- Job: joins a robot arm's moulded plastic hood to the metal chassis below, with nothing visible on the hood's outside.
- Datum: the screw's axis, where it meets the chassis' flat seat (height 0). The seat is Ø22 round that axis, but the chassis' edge cuts it off toward the hood: 4.7 mm from the axis at two of a hood's four lugs, 5.2 mm at the other two.
- Hood: PC-ABS V0, 3 mm wall. Inside it is a flat pocket, 6.06 mm from the axis at height 0, leaning 1° toward the axis as it rises. The pocket is 14.1 mm wide at its top, 20 mm up, and widens downward by 1° a side. It opens downward.
- Screw: M3, from below, removed at each service.
- Load: a quarter of a hood of about 0.75 kg at 60 m/s², about 11 N, plus the screw's clamping.
- Indoors, dry.
- 4,000 a year.

The joint to the hood is permanent and the screw joint is not, so I treat them differently. Moulding the lug in the hood's own PC-ABS lets one cement suit both faces and gives both the same expansion.

The back is a plate 14 mm wide and 20 high, leaning 1° like the pocket. That leaves 0.06 mm for cement, and the pocket's sides and top place the lug. The bond area of about 280 mm² carries 11 N with ease. The plate is 2.2 mm thick at the top and 2.9 at the foot, because the 1° lean also serves as draft.

An Ø8 boss, 8 mm high, stands on the screw's axis and merges into the plate. Its Ø4 hole takes a 6 mm brass M3 insert, since threads cut in plastic would wear with repeated service. That leaves 2 mm of wall round the insert. The foot stays inside the Ø22, but the plate's back hangs about 1 mm over the chassis' edge. That does no harm: the boss takes the screw's clamping, and at 4.1 mm in radius it stands wholly on the seat.

The model, in FreeCAD:

```python
"""Dome lug."""

import math
import FreeCAD as App
import Part
from FreeCAD import Vector

SKIRT_LEAN = 1
DOME_LUG_W = 14
DOME_LUG_H = 20
DOME_LUG_T = 2.2
DOME_BOSS_D = 8
DOME_BOSS_H = 8
DOME_BOSS_IN = 6
INSERT_D = 4


def tan(degrees):
    return math.tan(math.radians(degrees))


def rim(x0, x1, y0, y1, z, corner):
    """A rectangle with round corners at height z."""
    centres = [(x1 - corner, y1 - corner), (x0 + corner, y1 - corner),
               (x0 + corner, y0 + corner), (x1 - corner, y0 + corner)]
    arcs = [Part.makeCircle(corner, Vector(x, y, z), Vector(0, 0, 1), 90 * i, 90 * i + 90)
            for i, (x, y) in enumerate(centres)]
    edges = []
    for i, arc in enumerate(arcs):
        following = arcs[(i + 1) % 4]
        start = arc.valueAt(arc.LastParameter)
        end = following.valueAt(following.FirstParameter)
        edges += [arc, Part.makeLine(start, end)]
    return Part.Wire(edges)


def pad(x0, x1, y0, y1, z0, z1, corner, draft):
    """A drafted block with round corners that has its size at z1 and widens toward z0."""
    grow = abs(z1 - z0) * tan(draft)
    rims = [rim(x0 - g, x1 + g, y0 - g, y1 + g, z, corner + g) for z, g in ((z0, grow), (z1, 0))]
    return Part.makeLoft(rims, True, True)


def lug_plate():
    """The lug's flat back; it leans with the hood's wall."""
    back, half = DOME_BOSS_IN - DOME_LUG_H * tan(SKIRT_LEAN), DOME_LUG_W / 2
    return pad(back - DOME_LUG_T, back, -half, half, 0, DOME_LUG_H, 0.2, SKIRT_LEAN)


boss = Part.makeCone(DOME_BOSS_D / 2 + DOME_BOSS_H * tan(1), DOME_BOSS_D / 2, DOME_BOSS_H)
lug = lug_plate().fuse(boss).removeSplitter()
lug = lug.cut(Part.makeCylinder(INSERT_D / 2, DOME_BOSS_H + 1, Vector(0, 0, -0.5)))

result = lug
Part.show(result)
```
